Technicians pull a control card out of a crowded rack by this handle, with up to 90 N straight outward.

Datum: the centre of a 3 mm hole in the panel's face. x runs along the panel toward its near end, z across it; sizes in mm.

- The hole runs 7 deep through the panel and a metal block, and is open behind.
- The 2.5 thick panel has a window centred at x -2.7, z -4.5, 5.2 along x and 3.4 along z, with 1.1 corner radii. The handle must not turn.
- The block behind has a 2.0 hole at x -2.5, z -4.0. The handle must also square this block.
- A rack screw at x 9.65 needs a 6 mm wide path for its driver.
- Identical handles stand beside it at 20.32 pitch along z.
- A label plate, 10.5 x 18 x 1.5, sits flush in front.
- Reach 20 at most.
- 500 a year; 10 to 50 °C.

Neighbouring handles leave no finger room across the panel, so the grip is along x. The sides narrow from 7.8 mm at the seat to 5.8 mm, then widen to a 12.8 mm head that fingers hook behind. The head's edge, at x 6.4, clears the driver. Total reach is 14.3 mm.

It is moulded in PBT-GF30 V0, parted at mid-height with 0.5° draft each way. One slide forms everything on the panel side: key, peg, two pockets and pilot hole. The pockets keep the walls near 1.8 mm at the waist.

The 2.55 mm pilot takes a 2.9 x 16 tapping screw from behind. With 9 mm of bite, 90 N shears the plastic at about 90 / (π x 2.9 x 9) = 1.1 MPa.

The key is 3.3 mm high in the 3.4 mm window and stops 0.2 mm short of the block, so the handle seats on the panel. A 1.9 mm peg on its end enters the block by 1.5 mm. The label's recess is open at both ends and has 0.2 mm of side play.

The part in FreeCAD (millimetres):

```python
"""Handle. The origin is on its screw's axis, in the panel's face."""

import math

import FreeCAD as App
import Part
from FreeCAD import Vector

DRAFT = 1
PANEL_W = 20
HANDLE_Z = PANEL_W / 2
WINDOW_Z = 5.5
HANDLE_H, HANDLE_D, HANDLE_DRAFT = 18, 14.3, 0.5
ROOT_W, WAIST_W, HEAD_W = 7.8, 5.8, 12.8
WAIST_D, HEAD_D = 8, 11.5
PILOT_D, CORE_DEPTH = 2.55, 10.5
CORE_W, CORE_H, CORE_Z = 2.4, 4.2, 5.1
KEY_X, KEY_W, KEY_H, KEY_D = -2.5, 2.4, 3.3, 2.3
PEG_Z = 6
PEG_D = 1.9
PEG_L = 1.7
LABEL_W, LABEL_T, LABEL_PLAY = 10.5, 1.5, 0.2


def inset(length, angle):
    """How far a drafted wall leans in over a length"""
    return length * math.tan(math.radians(angle))


def rectangle(w, h, x, y, z):
    """Wire across the y axis, centred on x, z"""
    x0, x1, z0, z1 = x - w / 2, x + w / 2, z - h / 2, z + h / 2
    return Part.makePolygon([Vector(x0, y, z0), Vector(x1, y, z0), Vector(x1, y, z1), Vector(x0, y, z1), Vector(x0, y, z0)])


def rounded_rectangle(w, h, r, y, z):
    """Wire across the y axis, centred on x = 0 and z"""
    corners = [(w / 2 - r, h / 2 - r, 0), (r - w / 2, h / 2 - r, 90), (r - w / 2, r - h / 2, 180), (w / 2 - r, r - h / 2, 270)]
    arcs = []
    for cx, cz, start in corners:
        angles = [math.radians(start + a) for a in (0, 45, 90)]
        arcs.append([Vector(cx + r * math.cos(a), y, z + cz + r * math.sin(a)) for a in angles])
    edges = []
    for i, arc in enumerate(arcs):
        edges.append(Part.Arc(*arc).toShape())
        edges.append(Part.makeLine(arc[2], arcs[(i + 1) % 4][0]))
    return Part.Wire(edges)


def handle_cores():
    """Two pockets and the screw's pilot hole, open toward the panel"""
    d = inset(CORE_DEPTH, DRAFT)
    cores = []
    for z in (CORE_Z, -CORE_Z):
        mouth = rounded_rectangle(CORE_W, CORE_H, 0.8, 0, z)
        floor = rounded_rectangle(CORE_W - 2 * d, CORE_H - 2 * d, 0.8 - d, -CORE_DEPTH, z)
        cores.append(Part.makeLoft([mouth, floor], True, True))
    pilot_r = PILOT_D / 2
    cores.append(Part.makeCone(pilot_r, pilot_r - inset(CORE_DEPTH, HANDLE_DRAFT), CORE_DEPTH, Vector(0, 0, 0), Vector(0, -1, 0)))
    return cores


def drafted_body(outline):
    """Drafted both ways from a counterclockwise outline; the upper half's inner corners are conical"""
    up = Vector(0, 0, HANDLE_H / 2)
    r = inset(HANDLE_H / 2, HANDLE_DRAFT)
    count = len(outline)
    faces, rim, top, bottom = [], [], [], []
    for i, p in enumerate(outline):
        a = (p - outline[i - 1]).normalize()
        b = (outline[(i + 1) % count] - p).normalize()
        na, nb = Vector(-a.y, a.x, 0), Vector(-b.y, b.x, 0)
        corner = p + (na + nb) * (r / (1 + na.dot(nb)))
        bottom.append(corner - up)
        if a.cross(b).z < 0:
            middle = (na + nb).normalize()
            start, end = p + na * r + up, p + nb * r + up
            turn = math.degrees(na.getAngle(nb))
            faces.append(Part.makeLine(p, start).revolve(p, Vector(0, 0, -1), turn))
            rim.append(Part.Arc(start, p + middle * r + up, end).toShape())
            top.append((start, end))
        else:
            top.append((corner + up, corner + up))
    for i in range(count):
        j = (i + 1) % count
        p, q = outline[i], outline[j]
        faces.append(Part.Face(Part.makePolygon([p, q, top[j][0], top[i][1], p])))
        faces.append(Part.Face(Part.makePolygon([p, q, bottom[j], bottom[i], p])))
        rim.append(Part.makeLine(top[i][1], top[j][0]))
    faces.append(Part.Face(Part.Wire(Part.sortEdges(rim)[0])))
    faces.append(Part.Face(Part.makePolygon(bottom + [bottom[0]])))
    return Part.makeSolid(Part.makeShell(faces))


side = [(HEAD_W / 2, -HANDLE_D), (HEAD_W / 2, -HEAD_D), (WAIST_W / 2, -WAIST_D), (ROOT_W / 2, 0.1)]
label_x = (LABEL_W + LABEL_PLAY) / 2
label = [(-label_x, -HANDLE_D), (-label_x, LABEL_T - HANDLE_D), (label_x, LABEL_T - HANDLE_D), (label_x, -HANDLE_D)]
outline = side + [(-x, y) for x, y in reversed(side)] + label
handle = drafted_body([Vector(x, y, 0) for x, y in outline])

# the seat is flat
handle = handle.cut(Part.makeBox(HEAD_W, 1, 2 * HANDLE_H, Vector(-HEAD_W / 2, 0, -HANDLE_H)))
for core in handle_cores():
    handle = handle.cut(core)

# keeps the handle from turning
d = inset(KEY_D, DRAFT)
key_z = WINDOW_Z - HANDLE_Z
key = Part.makeLoft([
    rectangle(KEY_W, KEY_H, KEY_X, 0, key_z),
    rectangle(KEY_W - 2 * d, KEY_H - 2 * d, KEY_X, KEY_D, key_z),
], True, True)

# squares the block behind the panel
peg = Part.makeCone(PEG_D / 2, PEG_D / 2 - inset(PEG_L, DRAFT), PEG_L, Vector(KEY_X, KEY_D, PEG_Z - HANDLE_Z), Vector(0, 1, 0))

result = handle.fuse(key).fuse(peg).removeSplitter()
Part.show(result)
```
